A seam sensor is clamped to the neck of a robot's welding torch. If the neck's inner insulation fails, its outer tube can carry the welding voltage, 40 V under load. This part keeps that voltage out of the clamp and the sensor.

- Neck: round, 18 mm outside. Its stainless outer tube begins 12 mm above the clamp's middle; above that, the surface is PTFE.
- Clamp: aluminium, slit, bore 21 mm, 24 mm long, closed by one M5 screw.
- From the clamp's middle, the torch's union nut ends 15 mm above and the neck begins to bend 41 mm below.
- The sensor and its clamp weigh about 1.7 kg, centred 95 mm to the side of the neck. They must not slip round or along it.
- The neck gets warm; allow for 100 °C.
- We build 300 robots a year, with one of these in each.

This is a thin ring under steady squeeze on a warm tube. A soft plastic would creep and let the clamp go slack. Phenolic laminate insulates, stays stiff at 100 °C and turns well from rod.

The neighbours leave a wall of about 1.4 mm. The bore is 18.1 mm, a sliding fit with room for adhesive, and the outside is 20.95 mm, so the clamp has little to close before it grips.

The length is my choice. At 28 mm the ring stands 2 mm out of each end of the clamp, so no clamp edge sits next to the neck, and it still ends 1 mm short of the union nut. The sensor's weight turns it with 1.7 × 9.81 × 0.095 = 1.6 N m. Adhesive does not hold on the PTFE under the ring's top 2 mm, so 26 mm of the bore is bonded. Spread over that, it is 1,600 / (9 × π × 18 × 26) = 0.12 MPa. Both bore edges have a 0.3 mm chamfer.

The model, in build123d:

```python
"""Clamp insulator. Keeps the welding current from the sensor."""

from build123d import *

LEAD = 0.5  # default bore chamfer of ring_profile; this ring has 0.3
NECK_D = 18
CLAMP_BORE, CLAMP_INSULATOR_L = 21, 28


def outline(points):
    """A face through corners (u, v) or (u, v, radius)."""
    face = Face(Wire.make_polygon([p[:2] for p in points]))
    for p in points:
        if len(p) > 2:
            face = face.fillet_2d(p[2], [face.vertices().sort_by_distance((p[0], p[1], 0))[0]])
    return face if face.normal_at().Z > 0 else -face


def ring_profile(bore, d, z0, z1, edge=LEAD):
    return [(bore / 2 + edge, z0), (d / 2, z0), (d / 2, z1), (bore / 2 + edge, z1), (bore / 2, z1 - edge), (bore / 2, z0 + edge)]


CLAMP_INSULATOR = ring_profile(NECK_D + 0.1, CLAMP_BORE - 0.05, -CLAMP_INSULATOR_L / 2, CLAMP_INSULATOR_L / 2, 0.3)
profile = CLAMP_INSULATOR

with BuildPart() as part:
    with BuildSketch(Plane.XZ):
        add(outline(profile))
    revolve(axis=Axis.Z)

result = part.part
```
